- Closes a small gearbox from above and holds the upper ends of its shafts.
- Datum: the spindle axis at floor level; Z up. The halves meet at Z 30.
- Spindle: 2 mm, turning at 190 rpm, top at Z 37.3. Its gear's hub ends at Z 32.4. Stalled torque is 52 mN m on a gear of 10 mm pitch radius at Z 29; it leaves by a mitre gear of 3.2 mm mean radius at Z 11.7. The spindle's lower bearing is at Z 17.
- Idler pin: 2 mm, at X -11.9, top at Z 38. The idler turns on it, its hub ends at Z 35.0, and its crown teeth push it up with about 1 N at stall. Its mesh must stay close.
- Motor along X on the Z 30 axis: can 25.1 x 20.4 x 15.4 mm high, front at X -30.2, 6.15 mm bosses at both ends, two solder tags at the far end. It warms when jammed.
- The lower half has 1.8 mm pegs at (26.4, 0) and (-33, 14.3). Four 2.6 mm screws pass at (15.8, ±22.6) and (-46, ±15.5).
- 200,000 a year; greased; moulds open straight.

Two jobs decide this half: it is the spindle's upper bearing, and it sets how deep the idler meshes. At stall the spindle sees about 52/10 = 5 N at its upper gear and 52/3.2 = 16 N at the mitre gear. Taken about the lower bearing, with this one at Z 35, they put up to (5 x 12 + 16 x 5.3)/18 = 8 N on this hole. That is about 1 N/mm2 on 2 x 3.7 mm, which a greased hole in nylon carries without a bush.

Two bosses 4.6 mm across hang from the ceiling at Z 37.8. The spindle's ends at Z 33.0, 0.6 mm clear of the gear's hub, so the two never rub. The idler's comes down to Z 35.05. The crown teeth push the idler up, so that boss is its thrust face, and 0.05 mm of gap keeps the mesh from opening. Both holes are 2.15 mm and blind, which keeps grease in and lint out.

The tub is 7.8 mm deep, 0.1 mm over the motor's flat. It cannot turn, and half-round seats hold its bosses. Openings at the split let the tags out, and a window over the can lets out heat. The walls are 1.4 mm thick, and the lugs match.

The part in FreeCAD (millimetres):

```python
"""Gearbox top."""

import math
import FreeCAD as App
import Part
from FreeCAD import Vector

DRAFT = 0.6
PLAY = 0.2  # running play of moulded pieces
CLEAR_D = 3.1
THIN = 1.4  # wall of the gearbox
PEG_D = 1.8
NECK_Z = 27.2
SHAFT_D = 2
HUB_D = 4.6
GEAR_RUN_D = SHAFT_D + 0.15
MODULE = 0.5
PINION_TEETH = 8
SPUR_TEETH = 40
SPUR_HUB_L = 5
SPUR_HUB_Z = NECK_Z + PLAY
IDLER_X = 0.1 - MODULE * (PINION_TEETH + SPUR_TEETH) / 2  # under load, the bearings' play opens the mesh again
IDLER_TOP = 35
END_PLAY = 0.3
MOTOR_L = 25.1
MOTOR_BOSS_D = 6.15
MOTOR_X, MOTOR_Z = IDLER_X - 18.3, 30  # its front face and its axis
TAG_R = 7.8
BOX_R, BOX_W, BOX_DEPTH = 24, 23.8, 7.8
BOX_END = MOTOR_X - MOTOR_L - END_PLAY - THIN
LUG_R, LUG_ANGLE, LUG_X, LUG_Y, LUG_D, LUG_T, LUG_NECK = 27.6, 55, -46, 15.5, 8.6, 3, 6
LUGS = [(LUG_R * math.cos(math.radians(LUG_ANGLE)), s * LUG_R * math.sin(math.radians(LUG_ANGLE))) for s in (1, -1)] + [(LUG_X, s * LUG_Y) for s in (1, -1)]
BOX_PEGS, PEG_LUG_D = [(26.4, 0), (-33, 14.3)], 5.4
BOX_VENT_L, BOX_VENT_W = 19, 9


def lean(height, draft=DRAFT):
    return height * math.tan(math.radians(draft))


def rounded_rectangle(x, y, width, length, r, z):
    corners = ((1, 1), (-1, 1), (-1, -1), (1, -1))
    arcs = []
    for i, (sx, sy) in enumerate(corners):
        centre = Vector(x + sx * (width / 2 - r), y + sy * (length / 2 - r), z)
        arcs.append(Part.makeCircle(r, centre, Vector(0, 0, 1), 90 * i, 90 * i + 90))
    edges = []
    for arc, following in zip(arcs, arcs[1:] + arcs[:1]):
        edges += [arc, Part.makeLine(arc.Vertexes[-1].Point, following.Vertexes[0].Point)]
    return Part.Wire(edges)


def block(x, y, width, length, z0, z1, draft=DRAFT, r=0):
    """A block about x, y that has its sizes at z0 and narrows toward z1."""
    height = abs(z1 - z0)
    inset = lean(height, draft)
    if r:
        return Part.makeLoft([
            rounded_rectangle(x, y, width, length, r, z0),
            rounded_rectangle(x, y, width - 2 * inset, length - 2 * inset, r - inset, z1),
        ], True, True)
    w, l = width / 2, length / 2
    # the wedge narrows along its y, which is then stood upright
    wedge = Part.makeWedge(-w, 0, -l, inset - l, inset - w, w, height, l, l - inset, w - inset)
    wedge.Placement = App.Placement(Vector(x, y, z0), App.Rotation(Vector(1, 0, 0), 90 if z1 > z0 else -90))
    return wedge


def post(x, y, d, z0, z1, draft=DRAFT, r=0):
    """A round post that has its diameter at z0 and narrows toward z1, where r rounds its rim."""
    height = abs(z1 - z0)
    base, way = Vector(x, y, z0), Vector(0, 0, 1 if z1 > z0 else -1)
    if not draft:
        return Part.makeCylinder(d / 2, height, base, way)
    shape = Part.makeCone(d / 2, d / 2 - lean(height, draft), height, base, way)
    if r:
        shape = shape.makeFillet(r, [e for e in shape.Edges if abs(e.CenterOfMass.z - z1) < 0.01])
    return shape


def lead_in(x, y, d, z, way):
    """A chamfer at the mouth of a hole that runs up (1) or down (-1) from z."""
    return post(x, y, d + 0.6, z, z + way * 0.4, draft=45)


def tag_window(side, way):
    return block(BOX_END + THIN / 2, side * (TAG_R - 0.2), THIN + 1, 3.4, MOTOR_Z, MOTOR_Z + way * 2.8, draft=2)


def gearbox_half(way):
    """A tub from the split at the motor's axis, upward (1) or downward (-1), with its lugs and the motor's seats."""
    floor, back = MOTOR_Z + way * BOX_DEPTH, MOTOR_Z + way * (BOX_DEPTH + THIN)
    half = post(0, 0, 2 * BOX_R, MOTOR_Z, back, draft=1, r=1.5)
    solids = [block(BOX_END / 2, 0, -BOX_END, BOX_W, MOTOR_Z, back, r=2)]
    for places, d, thickness in ((LUGS, LUG_D, THIN if way > 0 else LUG_T), (BOX_PEGS, PEG_LUG_D, THIN)):
        z = min(0, way * thickness)
        for x, y in places:
            lug = Part.makeCylinder(d / 2, thickness, Vector(0, 0, z))
            lug = lug.fuse(Part.makeBox(LUG_NECK, d, thickness, Vector(-LUG_NECK, -d / 2, z)))
            turn = App.Rotation(Vector(0, 0, 1), math.degrees(math.atan2(y, max(x, 0))))
            solids.append(lug.transformed(App.Placement(Vector(x, y, MOTOR_Z), turn).toMatrix()))
    half = half.multiFuse(solids).removeSplitter()
    half = half.cut(post(0, 0, 2 * (BOX_R - THIN), MOTOR_Z, floor, draft=1, r=0.6))
    half = half.cut(block((BOX_END + THIN) / 2, 0, -BOX_END - THIN, BOX_W - 2 * THIN, MOTOR_Z, floor, r=0.6))
    half = half.removeSplitter()
    half = half.fuse(block(MOTOR_X + END_PLAY + THIN / 2, 0, THIN + 2 * lean(BOX_DEPTH), BOX_W - THIN, floor, MOTOR_Z))
    half = half.removeSplitter()
    half = half.cut(Part.makeCylinder((MOTOR_BOSS_D + 0.1) / 2, MOTOR_X + 3 - (BOX_END - 1), Vector(BOX_END - 1, 0, MOTOR_Z), Vector(1, 0, 0)))
    for side in (1, -1):
        half = half.cut(tag_window(side, way))
    # a window lets the air at the motor's can
    half = half.cut(block(MOTOR_X - MOTOR_L / 2, 0, BOX_VENT_L, BOX_VENT_W, back, floor, r=2))
    for x, y in LUGS:
        half = half.cut(post(x, y, CLEAR_D, MOTOR_Z, MOTOR_Z + way * LUG_T, draft=0))
    return half


ceiling = MOTOR_Z + BOX_DEPTH
top = gearbox_half(1)
# the spur stays clear of its boss; the crown's teeth press the idler up against its own
for x, z in ((0, SPUR_HUB_Z + SPUR_HUB_L + 2 * END_PLAY), (IDLER_X, IDLER_TOP + 0.05)):
    top = top.fuse(post(x, 0, HUB_D, ceiling, z))
    top = top.cut(post(x, 0, GEAR_RUN_D, z, ceiling + 0.5, draft=0))
    top = top.cut(lead_in(x, 0, GEAR_RUN_D, z, 1))
for x, y in BOX_PEGS:
    top = top.cut(post(x, y, PEG_D + PLAY, MOTOR_Z, MOTOR_Z + THIN, draft=0))
    top = top.cut(lead_in(x, y, PEG_D, MOTOR_Z, 1))

result = top.removeSplitter()
Part.show(result)
```
